A band of light runs round the back of our robot, and I need the glowing piece itself. In mm, y to the rear and z up from the floor.

It lies in a step in the upper edge of a 4 mm ABS cover. The step's floor is at z 432.9 and its ends at y 137.7. The hatch above begins at z 446 and must open freely. The piece's face should be flush with the body, whose outline at z 439 is a superellipse with exponent 2.6: 253.7 half wide at y -239, ending at y 303.4.

Behind it goes a self-adhesive LED strip, 12 mm high and 2 thick, which should show as an even glow and not as dots. There is no load beyond a knock in cleaning. One per robot, 20 a year, indoors.

Bending a bar round this curve would need a heated former. The band is level, though, so I cut its plan shape by laser from 12 mm opal acrylic. The sheet's thickness becomes the band's height: it fills z 433 to 445, with 0.1 mm of glue below and 1 mm free under the hatch. Cast acrylic sold as 12 mm can be up to 13.6 mm thick, though, and would then foul the hatch. So measure the sheet before cutting, and take one between 11.5 and 12.5 mm, which leaves at least 0.5 mm free.

The strip is 8 mm deep. Half of that rests on the cover's 4 mm edge and is glued there; the rest stands inside and puts the LEDs further behind the face, so that their dots spread. Its back edge runs parallel to the front, which gives the adhesive strip one smooth curve to follow.

The ends are cut straight at y 138, about 210 mm to each side. A laser cuts square, while the body leans a little, so the face follows the outline at mid-height and is up to about 0.7 mm off at its upper and lower edges. No holes or screws are needed.

The part in CadQuery (millimetres):

```python
"""Low light. The origin is on its underside, midway between its ends: at y 138 and z 433 on the robot."""

from math import cos, exp, pi, sin
import cadquery as cq

SEAM = 1  # gap between two covers
BELT_Z = 213
HALF_WIDTH, TAPER, FULLNESS = 267, 0.059, 2.6
WIDEST_Y, WIDEST_LEAN = -300, 0.27
BACK_Y, HIP, HIP_HEIGHT = 299, 64, 138
HATCH_LOW = (10, 446)
LIGHT_W, LIGHT_DEPTH = 12, 8
LOW_LIGHT_Y = 138


def girth(z, inset=0):
    """Half width, y of the widest line, and depth behind it, of the trunk at a height."""
    rise = z - BELT_Z
    widest = WIDEST_Y + WIDEST_LEAN * rise
    return HALF_WIDTH - TAPER * rise - inset, widest, BACK_Y + HIP * exp(-((rise / HIP_HEIGHT) ** 2)) - widest - inset


def superellipse(turn, fullness):
    """The point of a unit superellipse in the direction of an angle in radians."""
    r = (abs(cos(turn)) ** fullness + abs(sin(turn)) ** fullness) ** (-1 / fullness)
    return r * cos(turn), r * sin(turn)


def round_back(z, inset, count=25):
    """Points round the back of the trunk, from the left side to the right."""
    half, widest, depth = girth(z, inset)
    units = [superellipse(pi * k / (count - 1), FULLNESS) for k in range(count)]
    return [(half * u, widest + depth * v) for u, v in units]


def trunk(inset):
    """A slice of the trunk as high as the light, with the section at the light's mid height."""
    points = round_back(LOW_LIGHT_Z + LIGHT_W / 2, inset)
    return (
        cq.Workplane("XY", origin=(0, -LOW_LIGHT_Y, 0))
        .spline(points, parameters=list(range(len(points))))
        .close()
        .extrude(LIGHT_W)
    )


FAR = 420  # beyond every cover
LOW_LIGHT_Z = HATCH_LOW[1] - SEAM - LIGHT_W

result = (
    cq.Workplane("XY")
    .box(2 * FAR, FAR, LIGHT_W, centered=(True, False, False))
    .intersect(trunk(0))
    .cut(trunk(LIGHT_DEPTH))
)
```
